Background: a gripper holds a tiny spring clip between two fingers while it is pushed into a plastic cap. This is the lower finger, which holds the clip's far side and must then leave under it. Positions are for the open gripper: x from the drive's axis, z from the guide's floor.
- Motion in closing: 2 in -x with 1.5 up.
- Guide: channel 2.05 deep, x -19 to 16. Slots 4.05 wide on that slope, for guiding features at (-13, 4) and (5.5, 4), 2.45 deep beyond the channel.
- Cam follower: M2 stud at (5.5, 4).
- Upper finger: underside z = 8.2 to x = 8, then 11.3; closes 2 in +x.
- Clip: floor at z = 12.1, tabs 0.8 below it and 2.1 apart inside. Gripped, its far face is at x = 29.6, reached after 1.7 of the 2 mm.
- The cap's slot is 2.9 wide.
- Nest that holds the cap: with the clip carried in, its floor lies under the finger at z = 6, from x = 18 on.
- Force: 25 N, 45 N at most.
- Yearly need: 10.

The finger must stand behind the clip when closed and pass beneath it when open. It is a 2 mm blade, which fits the cap's slot with 0.45 mm each side. A lip rises at its end, with its inner face at x = 31.3. Open, the lip's top is at z = 11.6, 0.5 below the clip's floor. That is still between the tabs, so its top 0.8 is narrowed to 1.2, leaving 0.45 to each tab.

Closed on the clip, the root radius of 0.8 ends at z = 11.8, so the clip touches only the upright face.

The nose is 1 mm thick; its top stays 0.1 under the upper finger when closed, and the nest leaves 2.7 free below it when open. At 45 N, acting 2.4 above its middle, it sees about 350 MPa. 6061 aluminium would yield; 16MnCr5 with its nose case-hardened doesn't, and it resists wear.

Two sloping tongues, 18.5 apart, guide the blade. The follower's thread runs through tongue and blade, 4.2 deep. All of it is milled, with the outline's inside corners rounded.

The part in CadQuery (millimetres):

```python
"""Hook finger. Closed, its lip stands upright behind the clip, with the root's radius below the clip's floor."""

import math

import cadquery as cq

SLIDE_TRAVEL = 38
GRIP_X = -26
FINGER_TRAVEL = 2
HOOK_RISE = 1.5
PIN_D = 2
FINGER_T, FINGER_R, OPEN_GAP, NOSE_PLAY = 2, 0.8, 6.6, 0.1
TONGUE_W, TONGUE_H, PIN_X, PIN_LEAD = 4, 2.2, 5.5, 0.12
PUSH_BAR = (8.2, 13.1)
HOOK_TAIL, HOOK_STEP, HOOK_BAR, HOOK_PIN_Z, HOOK_TONGUE_X, HOOK_HEEL = -15.5, 12.5, (0.3, 6.5), 4, -13, 14
SHELF_TOP = 12.1
SHELF_T = 0.8
NOSE_T, LIP_T, HOOK_BELLY, HOOK_TAPER = 1, 1.2, 7.3, (16.5, 21, 24)  # open, the hook lies low enough to pass under the clip
LIP_W, LIP_H = 1.2, 0.8  # the lip's narrow top passes between the clip's tabs
STATION_X = 40
GAP_X = STATION_X - SLIDE_TRAVEL - GRIP_X

HOOK_LIP = GAP_X + OPEN_GAP / 2
SHELF_UNDER = SHELF_TOP - SHELF_T
NOSE_TOP, LIP_TOP = SHELF_UNDER - NOSE_PLAY - HOOK_RISE, PUSH_BAR[1] - HOOK_RISE
HOOK_OUTLINE = [(HOOK_TAIL, HOOK_BAR[0]), (HOOK_HEEL, HOOK_BAR[0]), (HOOK_TAPER[0], HOOK_BELLY, FINGER_R), (HOOK_TAPER[1], HOOK_BELLY),
                (HOOK_TAPER[2], NOSE_TOP - NOSE_T, FINGER_R), (HOOK_LIP + LIP_T, NOSE_TOP - NOSE_T), (HOOK_LIP + LIP_T, LIP_TOP), (HOOK_LIP, LIP_TOP),
                (HOOK_LIP, NOSE_TOP, FINGER_R), (HOOK_STEP, NOSE_TOP, FINGER_R), (HOOK_STEP, HOOK_BAR[1], FINGER_R), (HOOK_TAIL, HOOK_BAR[1])]


def finger(outline, tongue_xs, pin_x, pin_z):
    """A blade with tongues on its back; the cam follower is screwed through tongue and blade."""
    back = FINGER_T + TONGUE_H
    blade = cq.Workplane("XZ").polyline([c[:2] for c in outline]).close().extrude(-FINGER_T)
    # inside corners rounded for the cutter
    for x, z, radius in (c for c in outline if len(c) == 3):
        blade = blade.edges(cq.selectors.NearestToPointSelector((x, FINGER_T / 2, z))).fillet(radius)

    tongues = (
        cq.Workplane("XZ", origin=(0, FINGER_T, 0))
        .pushPoints([(x + FINGER_TRAVEL / 2, pin_z - HOOK_RISE / 2) for x in tongue_xs])
        .slot2D(
            math.hypot(FINGER_TRAVEL, HOOK_RISE) + TONGUE_W,
            TONGUE_W,
            math.degrees(math.atan2(HOOK_RISE, -FINGER_TRAVEL)),
        )
        .extrude(-TONGUE_H)
    )
    return (
        blade.union(tongues)
        .copyWorkplane(cq.Workplane("ZX", origin=(pin_x, back, pin_z)))
        .cskHole(PIN_D, PIN_D + 2 * PIN_LEAD, 90)
    )


lip_sides = (
    cq.Workplane("XY", origin=(HOOK_LIP + LIP_T / 2, FINGER_T / 2, LIP_TOP))
    .rarray(1, (FINGER_T + LIP_W) / 2, 1, 2)
    .rect(LIP_T, (FINGER_T - LIP_W) / 2)
    .extrude(-LIP_H)
)

result = finger(HOOK_OUTLINE, (HOOK_TONGUE_X, PIN_X), PIN_X, HOOK_PIN_Z).cut(lip_sides)
```
